Design the upright that carries an operator's console on a stone engraver. Its datum is the end of a horizontal arm, a 60 mm square steel tube with 3 mm wall that comes from the rear and is cut at 45 degrees for a corner. The console's steel mounting plate has its underside 365 mm above the arm's axis, and a 40 mm hole for leads centred over the upright. Three leads of 6 to 7 mm come through the arm and continue into the console. The console weighs about 30 kg, and an operator may press down with 300 N as far as 500 mm from the upright's axis. 120 are needed each year.

The leads decide that this is a tube, and the arm decides which. A 60 x 60 x 3 box section in S235 continues the arm through a mitred corner, with 54 mm of clear width inside for three leads and their plugless ends.

The lower end is sawn at 45 degrees, so the two tubes meet wall to wall and the weld runs round the full section. The upper end is square and stands flat on the plate. Length along the axis is 365 mm, or 395 mm on the longer side. Nothing else is cut, since the leads enter and leave through the ends.

Pressing at 500 mm gives 150 N m, and the console's own weight adds roughly 40 N m. With a section modulus of 11.7 cm³ that is about 16 MPa, so the upright is far stronger than it must be. It is welded to arm and plate, then powder coated with them.

The part in build123d (millimetres):

```python
"""Console post, drawn lying down: the origin is the end of the arm's axis, +x points up in place and +z to the rear."""

from build123d import *

RIGHT, LEFT, BACK, FORE, UP, DOWN = (Vector(v) for v in ((1, 0, 0), (-1, 0, 0), (0, 1, 0), (0, -1, 0), (0, 0, 1), (0, 0, -1)))
ARM = (60, 60, 3)
PLATE_T = 8
CONSOLE_AT = (-2044, -135, 1050)
INSET = 3
ARM_Z = 680
CUT = Mode.SUBTRACT


def tube(section, length, plane):
    """A box section, both ways from plane."""
    width, height, wall = section
    with BuildSketch(plane) as sketch:
        RectangleRounded(width, height, 2 * wall)
        RectangleRounded(width - 2 * wall, height - 2 * wall, wall, mode=CUT)
    extrude(sketch.sketch, length / 2, both=True)


def mitre(at, outward):
    split(bisect_by=Plane(origin=at, z_dir=outward), keep=Keep.BOTTOM)


length = CONSOLE_AT[2] + INSET - PLATE_T - ARM_Z
start = LEFT + UP
end = RIGHT

with BuildPart() as part:
    tube(ARM, length + 2 * ARM[0], Plane.YZ.offset(length / 2))
    mitre((0, 0, 0), start)
    mitre((length, 0, 0), end)

result = part.part
```
